Two video antennas need a holder at the tail of a quadcopter that often tumbles. Datum: midway between the two rearmost standoffs, at the underside of the roof plate they carry; mm.

- The standoffs are upright hexagons, 4.7 across flats and 5.4 across corners, at y ±17. They may be turned to any angle. The roof goes on after this part and reaches 4 behind their axes; between them a notch, open to the rear, runs to 9.8 forward at the middle.
- Each antenna has a 1/4-36 bulkhead connector. Both point rearward, one above level and one below, so that they spread apart.
- A 127 propeller turns on each side, its axis 11.5 forward and 90.8 out; keep 5 clear.
- Room: 25 to the rear and 18 upward.
- A crash should bend the holder, not break it or the connectors.
- 5,000 a year; no extra screws.

Crashes decide the material: TPU folds and springs back where a stiff bracket would snap. Injection moulding suits the volume.

Two closed sleeves, 8.4 mm across and 4.8 high, slip over the standoffs before the roof shuts them in. Their round bore is 5.1 mm, so it stretches over the 5.4 mm corners however the hexagon is turned. A 5.8 mm mouth starts it. The sleeves leave 7.0 mm to the propeller circles.

Struts run from the sleeves to a bridge behind them, 3.7 mm thick fore and aft and leaning 22° to the rear. A horn rises from its ridge and leans forward by 35°. Each connector hole goes square through its face, so one antenna points 22° below level and the other 35° above. In front the two axes converge, so room for both nuts is to be tested.

The 6.5 mm holes slant across the mould's draw, so they are drilled afterwards. Edges of the bridge and horn are rounded 0.6 mm, which helps the thin parts bend without tearing.

The model, in CadQuery:

```python
"""Antenna mount. The origin is midway between the standoffs at the sleeves' underside, 4.8 below the roof plate's; +x is forward, +z up."""

import math
import cadquery as cq

DRAFT = 1
TAIL_POST = (-78, 17)
SLEEVE_D, SLEEVE_H, MOUNT_BLEND = 8.4, 4.8, 0.6
SLEEVE_BORE, SLEEVE_MOUTH = 5.1, 5.8  # stretches over a standoff's corners, 5.4 across, however the standoff is turned
SMA_HOLE = 6.5  # SMA bulkhead connector, 1/4-36
MOUNT_X, MOUNT_T, MOUNT_LEAN = -13.7, 3.7, 22  # the bridge's back at z = 0, its thickness and its lean to the rear
FOOT_Z, RIDGE_Z, STRUT_SLOPE = -3.2, 6.4, 14
FOOT_HALF_W = [(4.9, 4.2), (6.3, 5.4)]  # at the back and at the front: underside, under the bridge
BRIDGE_HALF_W = [(8.6, 5.4), (10.6, 8.4)]  # at the back and at the front: underside, ridge
STRUT_ENDS = [[(0, 14.2), (-1, 18), (-3.8, 16.8)], [(-1.5, 15.5), (-3, 17.5), (-9, 16.6)]]  # underside, ridge
HORN_TIP, HORN_TIP_SIZE, HORN_LEAN = (-7.7, 0, 15.8), (3.2, 7.4), 35
LOWER_SMA, UPPER_SMA = (-12.4, 0, 1.6), (-10.6, 0, 11.6)


def bridge_back(z):
    return MOUNT_X - z * math.tan(math.radians(MOUNT_LEAN))


def bridge_plan(z, half_widths, strut_end=()):
    """A level section of the antenna mount's leaning bridge, with the struts that run from it to the sleeves."""
    back = bridge_back(z)
    left = [(back + MOUNT_T, half_widths[1]), *strut_end, (back, half_widths[0])]
    points = [(x, y, z) for x, y in left] + [(x, -y, z) for x, y in reversed(left)]
    return cq.Wire.makePolygon([cq.Vector(*p) for p in points], close=True)


def connector_places():
    """The middles of the connector holes, square through the bridge and the horn, each with +z toward the rear."""
    return [cq.Location(LOWER_SMA, (0, -90 - MOUNT_LEAN, 0)), cq.Location(UPPER_SMA, (0, HORN_LEAN - 90, 0))]


def antenna_moulding():
    sleeves = [(0, TAIL_POST[1]), (0, -TAIL_POST[1])]
    sleeve = (
        cq.Workplane("XY")
        .circle(SLEEVE_D / 2)
        .extrude(SLEEVE_H, taper=DRAFT)
        .faces("|Z")
        .edges()
        .fillet(MOUNT_BLEND)
    )

    # The bridge and its struts, whose tops fall from the ridge to the sleeves.
    bridge = cq.Solid.makeLoft(
        [bridge_plan(z, widths, end) for z, widths, end in zip((0, RIDGE_Z), BRIDGE_HALF_W, STRUT_ENDS)], True
    )
    slope = cq.Plane(cq.Location((bridge_back(RIDGE_Z) + MOUNT_T, 0, RIDGE_Z), (0, STRUT_SLOPE, 0)))
    above = cq.Workplane(slope).box(60, 60, 20, centered=(True, True, False))

    # A foot below it and a horn above it.
    foot = cq.Solid.makeLoft([bridge_plan(z, widths) for z, widths in zip((FOOT_Z, 0), FOOT_HALF_W)], True)
    tip_plane = cq.Plane(cq.Location(HORN_TIP, (0, HORN_LEAN, 0)))
    dx, dy = HORN_TIP_SIZE[0] / 2, HORN_TIP_SIZE[1] / 2
    tip = cq.Wire.makePolygon(
        [tip_plane.toWorldCoords(p) for p in [(dx, dy), (-dx, dy), (-dx, -dy), (dx, -dy)]], close=True
    )
    horn = cq.Solid.makeLoft([bridge_plan(RIDGE_Z, BRIDGE_HALF_W[1]), tip], True)
    mount = cq.Workplane(obj=bridge).cut(above).union(foot).union(horn).edges().fillet(MOUNT_BLEND)

    # Closed sleeves that grip the tail standoffs.
    for x, y in sleeves:
        mount = mount.union(sleeve.translate((x, y, 0)))
    underside = cq.Workplane(cq.Plane((0, 0, 0), (1, 0, 0), (0, 0, -1)))
    return (
        mount.copyWorkplane(underside)
        .pushPoints(sleeves)
        .cskHole(SLEEVE_BORE, SLEEVE_MOUTH, 90, depth=RIDGE_Z)
    )


mount = antenna_moulding()
for place in connector_places():
    mount = mount.cut(cq.Workplane(cq.Plane(place)).cylinder(1.5 * MOUNT_T, SMA_HOLE / 2))

result = mount
```
